This is the right half of the hand grip of a folding reacher. The left half meets it on the tool's centre plane.

- The grip closes the rear end of a channel shaft, 12 mm wide and 14 mm high, 9.6 mm wide inside, with a 1.2 mm web on top and its open side down.
- Datum: the lower corner of the shaft's end. Two 3 mm rivets cross the shaft 11.5 and 29 mm ahead of it and 4 mm up. They squeeze the shaft's walls.
- The trigger pivots 50 mm ahead and 4 mm up. Fingers pull it toward the grip with up to 100 N.
- The left half has a rebate 1.9 mm deep that starts 1.1 mm inside the outline, and three 2.4 mm peg holes at (-8, 6), (0, -12) and (-24, -38).
- The tool lifts 4.5 N, 590 mm ahead of the datum.
- Weak, possibly wet hands hold it. The whole grip may be 25 mm thick.
- 50,000 a year.

A thick, comfortable handle in solid plastic would sink and weigh too much, so this half is a hollow PP moulding with 2.2 mm walls, drafted from the seam.

A tongue 33 mm long fills the channel, with bosses round both rivets to take their squeeze. An L-shaped shoulder, 2.5 mm thick, bears on the shaft's end and along its lower edges, so the rivets don't carry the lifting moment alone.

The handle slopes back and down from the shaft. The complete grip is 12 mm thick at the neck and widens to about 18 mm near the butt, which helps to keep it from slipping through the hand. Ten ribs, 0.6 mm high, give wet fingers a hold.

Along the seam a 1.1 mm lip enters the left half's rebate for an ultrasonic weld, and three pegs line up the halves. The lip stops short of the shoulder. The butt has a round cup in its side.

The part in CadQuery (millimetres):

```python
"""Right grip. As welded, or as moulded with the lip's melt stock."""

from math import radians, sin, tan
import cadquery as cq

DRAFT, FIT_DRAFT, EDGE_R = 1, 0.6, 0.6
WALL = 2.2  # of the hollow mouldings
PLAY = 0.2  # each side of the tongue in the channel
CHANNEL_H = 14
CHANNEL_W, CHANNEL_WALL = 12, 1.2
INSIDE = CHANNEL_W / 2 - CHANNEL_WALL
GRIP_RIVET_1, GRIP_RIVET_2 = (11.5, 10), (29, 10)
MOULDED_HOLE = 3.2
GRIP = [(-19, 13.5, 5.5), (-9, -7.5, 9), (-62.5, -50.5, 15), (-57, -64.5, 14), (-40, -81, 15), (-23.5, -74.5, 15), (-18.5, -56, 8),
        (-11.5, -53.5, 5), (-7.5, -40.5, 9), (-1, -36.5, 5), (2.5, -24, 5), (9, -19.5, 6), (19.5, -3, 4), (31, -0.5, 5), (31, 13.5, 5)]
GRIP_EDGE_R = 4
GRIP_DRAFT = 3.5
GRIP_NECK, GRIP_HALF, GRIP_FLARE = 6, 9.5, 2.3  # the sides widen toward the butt
SHOULDER_T, SHOULDER_L, SHOULDER_R = 2.5, 33.5, 1.5
SHOULDER_HALF, TONGUE_L, TONGUE_BOSS_D, CUP_FLOOR = 7, 33, 6, 1.5
RIB_Y, RIB_PITCH, RIB_R, RIB_H = -19.5, 3.85, 1, 0.6
RIB_ENDS = [(-11, 0), (-18, -2), (-24, -4), (-29, -6), (-35, -9), (-40, -11), (-45.5, -13.5), (-50.5, -15), (-55, -18), (-56.5, -20)]
CUP_AT, CUP_D, CUP_FLOOR_D = (-36.5, -64.5), 15, 8.5
PEGS = [(-8, 6), (0, -12), (-24, -38)]
PEG_D = 2.4
PEG_L = 3
LIP_H, MELT, WELD_H, REBATE_H = 1.6, 0.3, 1.1, 1.9


def outline(profile, corners):
    """A closed wire on a workplane through corners (x, y, radius)."""
    points = [cq.Vector(x, y) for x, y, _ in corners]
    for i, (_, _, r) in enumerate(corners):
        corner = points[i]
        back = (points[i - 1] - corner).normalized()
        ahead = (points[(i + 1) % len(points)] - corner).normalized()
        half_angle = back.getAngle(ahead) / 2
        run = r / tan(half_angle)
        start = corner + back * run
        profile = profile.lineTo(start.x, start.y) if i else profile.moveTo(start.x, start.y)
        if r:
            middle = corner + (back + ahead).normalized() * (r / sin(half_angle) - r)
            end = corner + ahead * run
            profile = profile.threePointArc((middle.x, middle.y), (end.x, end.y))
    return profile.close()


def cored(d, depth):
    """A moulded hole, d at the parting plane and wider toward both faces."""
    pin = cq.Solid.makeCone(d / 2, d / 2 + depth * tan(radians(FIT_DRAFT)), depth)
    return cq.Workplane(obj=pin).mirror("XY", union=True)


GRIP_SIDE = cq.Plane(origin=(0, 0, GRIP_NECK), xDir=(1, 0, 0), normal=(0, tan(radians(GRIP_FLARE)), 1))


def grip_side(y):
    """Height of the grip's side above the seam."""
    return GRIP_NECK - y * tan(radians(GRIP_FLARE))


def grip_body(inset):
    """Half the grip's outer form, or with an inset the room inside it."""
    profile = outline(cq.Workplane(GRIP_SIDE).workplane(offset=-GRIP_HALF), GRIP)
    if inset:
        profile = profile.offset2D(-inset)
    body = profile.extrude(GRIP_HALF - inset, taper=GRIP_DRAFT)
    return body.faces(">Z").edges().fillet(GRIP_EDGE_R - inset)


def grip_wall(outer, inner):
    """The grip's shell above the seam, between two insets."""
    above = cq.Workplane("XY").box(200, 200, 2 * GRIP_HALF, centered=(True, True, False))
    return grip_body(outer).cut(grip_body(inner)).intersect(above)


def shaft_room(overlap):
    """Room for the shaft's end, from a corner this far below and behind it."""
    return cq.Workplane("XY", origin=(-overlap, -overlap, 0)).box(2 * SHOULDER_L, 2 * CHANNEL_H, GRIP_HALF, centered=False)


def grip_half():
    # The grip is two hollow halves, pegged and welded
    rivets = [(x, CHANNEL_H - y) for x, y in (GRIP_RIVET_1, GRIP_RIVET_2)]
    t, tongue_h = SHOULDER_T, CHANNEL_H - CHANNEL_WALL - PLAY
    half = grip_wall(0, WALL)

    # Shoulder round the shaft's end
    half = half.cut(shaft_room(t / 2))
    run = SHOULDER_HALF * tan(radians(FIT_DRAFT))
    shaft_end = cq.Workplane("YZ").wedge(
        2 * CHANNEL_H, SHOULDER_HALF, 2 * SHOULDER_L, -run, -run, 2 * CHANNEL_H, 2 * SHOULDER_L, centered=False
    )
    shoulder = [(-t, -t, EDGE_R), (SHOULDER_L, -t, EDGE_R), (SHOULDER_L, CHANNEL_H, 0), (-t, CHANNEL_H, SHOULDER_R)]
    half = half.union(outline(cq.Workplane("XY"), shoulder).extrude(SHOULDER_HALF, taper=FIT_DRAFT).cut(shaft_end))

    # Hollow tongue with two rivet bosses
    tongue = [(-t / 2, -t / 2, 0), (TONGUE_L, -t / 2, 0), (TONGUE_L, tongue_h, WALL), (-t / 2, tongue_h, 0)]
    half = half.union(outline(cq.Workplane("XY"), tongue).extrude(INSIDE - PLAY, taper=DRAFT))
    pocket_h = INSIDE - PLAY - WALL
    boss_d = TONGUE_BOSS_D + 2 * pocket_h * tan(radians(DRAFT))  # at the pocket's floor
    bosses = (
        cq.Workplane(cq.Plane(origin=(0, 0, pocket_h), xDir=(1, 0, 0), normal=(0, 0, -1)))
        .pushPoints([(x, 0) for x, y in rivets])
        .slot2D(2 * rivets[0][1] + boss_d, boss_d, 90)
        .extrude(pocket_h, taper=DRAFT)
    )
    pocket = (
        cq.Workplane("XY")
        .rect(TONGUE_L - WALL, tongue_h - WALL, centered=False)
        .extrude(pocket_h, taper=DRAFT)
        .cut(bosses)
    )
    half = half.cut(pocket)
    for x, y in rivets:
        half = half.cut(cored(MOULDED_HOLE, INSIDE).translate((x, y, 0)))

    # Cup in the butt
    half = half.union(cq.Workplane(obj=cq.Solid.makeCone(
        CUP_FLOOR_D / 2 + CUP_FLOOR, CUP_D / 2 + CUP_FLOOR, grip_side(CUP_AT[1]) - WALL / 2, cq.Vector(*CUP_AT, 0)
    )))
    half = half.cut(cq.Workplane(obj=cq.Solid.makeCone(
        CUP_FLOOR_D / 2, CUP_D / 2, GRIP_HALF - CUP_FLOOR, cq.Vector(*CUP_AT, CUP_FLOOR)
    )))

    # Ribs
    for k, (start, end) in enumerate(RIB_ENDS):
        centre = GRIP_SIDE.toWorldCoords(((start + end) / 2, RIB_Y - k * RIB_PITCH, RIB_H - RIB_R))
        tip = (end - start) / 2
        straight = tip - RIB_R
        bulge = RIB_R * sin(radians(45))
        rib = (
            cq.Workplane("XY", origin=centre.toTuple())
            .moveTo(-tip, 0)
            .threePointArc((-straight - bulge, bulge), (-straight, RIB_R))
            .lineTo(straight, RIB_R)
            .threePointArc((straight + bulge, bulge), (tip, 0))
            .close()
            .revolve(360, (0, 0, 0), (1, 0, 0))
        )
        half = half.union(rib)
    return half


def grip_rim(outer, inner, short, height):
    """A band below the seam between two insets; it ends short of the shoulder."""
    band = grip_wall(outer, inner).cut(shaft_room(SHOULDER_T + short)).faces("<Z")
    return cq.Workplane("XY").add(band).extrude(-height)


welded = True

grip = grip_half()
grip = grip.union(grip_rim(WALL / 2, WALL, 2 * PLAY, REBATE_H if welded else LIP_H))
if not welded:
    grip = grip.union(grip_rim(WALL / 2 - MELT, WALL, 2 * PLAY, WELD_H))
for x, y in PEGS:
    top = grip_side(y) - WALL / 2
    length = top + PEG_L
    peg = cq.Solid.makeCone(
        PEG_D / 2, PEG_D / 2 - length * tan(radians(FIT_DRAFT)), length, cq.Vector(x, y, top), cq.Vector(0, 0, -1)
    )
    grip = grip.union(cq.Workplane(obj=peg))

result = grip
```
